The tilting head of a robot hangs in this bracket. Datum: pan axis and turntable top.

- Below: a 26 mm spigot, 4 mm high; M4 at (±13, ±16); a 5 mm drive pin 21 mm to the right.
- Tilt axis: 79 up, across the robot, in two flanged bearings 8 x 16 x 5 (flange 18 x 1) whose outer faces are at x ±54.
- Servo: inside the left cheek on four M3 standoffs, 25 mm long. They stand 22.9 behind and 43.5 up, 25 behind and 33.7 up, 25.5 ahead and 33.2 up, and 23.4 ahead and 23.4 up. Its belt needs 3 mm of adjustment, roughly up and down.
- Right cheek: two 5 mm stop pins, 24 mm from the tilt axis, 40° forward and 45° rearward of straight down; a 4 mm pin for a spring's hook, 24 behind and 64 below the axis.
- Covers: M3 at x ±41, 64 up, seats 37 ahead and behind. Inside they are 123 x 79 mm.

One side must take a 200 N shove along the tilt axis.

The shove decides the sheet. It bears on one cheek, 75 mm above the bracket's floor, and so bends the root with 15 N m. In 4 mm steel, 64 mm wide, that is 88 MPa, well under the 235 of S235.

A U of laser-cut and bent sheet gives floor and both cheeks in one piece, zinc plated. The cheeks stand 98 mm apart inside. With 4 mm of sheet and the bearings' 1 mm flanges outside, the bearing faces come to ±54. Bending would leave two separately cut seats out of line, so both are reamed together afterwards, to 15.99 mm for a press fit.

The cheeks narrow to 56 mm higher up. There four small tabs bend inwards and give the covers their M3 threads. The servo's holes are upright slots with 3 mm of travel. Stop pins and the spring's pin are pressed into the right cheek.

The part in CadQuery (millimetres):

```python
"""Yoke. About the pan axis, x to the robot's left and y to its rear; z counts from the ground, and the turntable's top lies at 956. Both bearing seats are reamed in line after bending; the slots let the tilt servo tighten its belt."""

import math
import cadquery as cq


def sin(degrees):
    return math.sin(math.radians(degrees))


def cos(degrees):
    return math.cos(math.radians(degrees))


def corners(x, y):
    return [(-x, -y), (x, -y), (-x, y), (x, y)]


CLEAR = {3: 3.4, 4: 4.5, 5: 5.5, 6: 6.6, 8: 9}  # clearance holes for screws
PRESS = 0.02  # the stop pins' seats are so much under size
SLIP = 0.1  # holes that go over a dowel are so much over size
NECK_DEEP = 84
NECK_WALL = 2.5
TILT = 10  # the head looks up
DOWEL_D = 5
SHAFT_SCREWS = corners(13, 16)
SPIGOT_D = 26
DRIVE_PIN = (-21, 0)
TURNTABLE_Z, TURNTABLE_T = 952, 4
TILT_Z, TILT_RANGE = 1035, (-10, 25)
BELT_PITCH = 3
WHEEL_TEETH, PAN_TEETH, TILT_TEETH = 60, 30, 20
BELT_TEETH = {PAN_TEETH: 85, TILT_TEETH: 75}
SERVO_HOLES = [(x, y) for x in (-34.85, 14.65) for y in (-5, 5)]
YOKE_X, YOKE_T, YOKE_W, YOKE_WAIST, YOKE_TOP = 49, 4, 64, (56, 1000), TILT_Z + 14
SERVO_LEAN = 12
SHROUD_SCREW, YOKE_TAB = (41, 1020), (18, 14)
TILT_SEAT = 15.99
LEVER_W = 10
LEVER_R = 24
SLEEVE_D = 10
ANCHOR_D = 4
ANCHOR_Z = -64


def pitch_r(teeth):
    return teeth * BELT_PITCH / (2 * math.pi)


def belt_centres(teeth):
    """Distance between the axes of the large pulley and a small one."""
    big, small, centres = pitch_r(WHEEL_TEETH), pitch_r(teeth), 60
    for _ in range(20):
        a = math.asin((big - small) / centres)
        centres = (BELT_PITCH * BELT_TEETH[teeth] - big * (math.pi + 2 * a) - small * (math.pi - 2 * a)) / (2 * math.cos(a))
    return centres


TILT_PINION = (-belt_centres(TILT_TEETH) * sin(SERVO_LEAN), -belt_centres(TILT_TEETH) * cos(SERVO_LEAN))
TILT_SERVO = cq.Plane(
    origin=(YOKE_X, TILT_PINION[0], TILT_Z + TILT_PINION[1]),
    xDir=(0, -cos(SERVO_LEAN), -sin(SERVO_LEAN)),
    normal=(1, 0, 0),
)
TILT_STOPS = [(-LEVER_R * sin(a), -LEVER_R * cos(a)) for end, side in zip(TILT_RANGE, (-1, 1))
              for a in [end - TILT + side * math.degrees(math.asin((LEVER_W + SLEEVE_D) / 2 / LEVER_R))]]  # y and z from the axis

YOKE_LOW = TURNTABLE_Z + TURNTABLE_T
SHROUD_SEAT = NECK_DEEP / 2 - 2 * NECK_WALL
SERVO_SPOTS = [TILT_SERVO.toWorldCoords(p) for p in SERVO_HOLES]

waist, waist_z = YOKE_WAIST
width, height = 2 * (YOKE_X + YOKE_T), YOKE_TOP - YOKE_LOW
UPWARD = (True, True, False)

# bent sheet, with inside radius YOKE_T
room = (
    cq.Workplane("XY", origin=(0, 0, YOKE_LOW + YOKE_T))
    .box(2 * YOKE_X, YOKE_W, height - YOKE_T, centered=UPWARD)
    .edges("|Y and <Z").fillet(YOKE_T)
)
yoke = (
    cq.Workplane("XY", origin=(0, 0, YOKE_LOW))
    .box(width, YOKE_W, height, centered=UPWARD)
    .edges("|Y and <Z").fillet(2 * YOKE_T)
    .cut(room)
)

# outline from the side, with the bearing seats
foot = cq.Workplane("XY", origin=(0, 0, YOKE_LOW)).box(width + 4, YOKE_W, waist_z - YOKE_LOW, centered=UPWARD)
side = (
    cq.Workplane("XY", origin=(0, 0, YOKE_LOW))
    .box(width + 4, waist, height, centered=UPWARD)
    .edges("|X and >Z").fillet(14)
    .union(foot)
)
seats = cq.Workplane("YZ").center(0, TILT_Z).circle(TILT_SEAT / 2).extrude(width, both=True)
yoke = yoke.intersect(side).cut(seats)

# tabs for the shrouds
tab_plane = cq.Workplane("XY", origin=(0, 0, SHROUD_SCREW[1]))
tabs = (
    tab_plane.box(width, 2 * SHROUD_SEAT, YOKE_TAB[1])
    .edges("|Z").fillet(2 * YOKE_T)
    .cut(
        tab_plane.box(2 * YOKE_X, 2 * (SHROUD_SEAT - YOKE_T), YOKE_TAB[1])
        .edges("|Z").fillet(YOKE_T)
    )
    .cut(tab_plane.box(2 * (YOKE_X - YOKE_TAB[0]), 2 * SHROUD_SEAT + 2, YOKE_TAB[1] + 2))
)
shroud_holes = (
    cq.Workplane("XZ", origin=(0, SHROUD_SEAT, SHROUD_SCREW[1]))
    .pushPoints([(-SHROUD_SCREW[0], 0), (SHROUD_SCREW[0], 0)])
    .circle(3 / 2)
    .extrude(2 * SHROUD_SEAT)
)
yoke = yoke.union(tabs).cut(shroud_holes)

# the holes for the spigot, the M4 screws and the drive pin
shaft_pattern = (
    cq.Workplane("XY", origin=(0, 0, YOKE_LOW))
    .circle(SPIGOT_D / 2 + SLIP)
    .pushPoints(SHAFT_SCREWS).circle(CLEAR[4] / 2)
    .pushPoints([DRIVE_PIN]).circle((DOWEL_D + SLIP) / 2)
    .extrude(YOKE_T)
)

servo_slots = (
    cq.Workplane("YZ", origin=(YOKE_X, 0, 0))
    .pushPoints([(spot.y, spot.z) for spot in SERVO_SPOTS])
    .slot2D(3 + CLEAR[3], CLEAR[3], 90)
    .extrude(YOKE_T)
)

stop_holes = (
    cq.Workplane("YZ", origin=(-YOKE_X, 0, TILT_Z))
    .pushPoints(TILT_STOPS).circle((DOWEL_D - PRESS) / 2)
    .pushPoints([(LEVER_R, ANCHOR_Z)]).circle(ANCHOR_D / 2)
    .extrude(-YOKE_T)
)

result = yoke.cut(shaft_pattern).cut(servo_slots).cut(stop_holes)
```
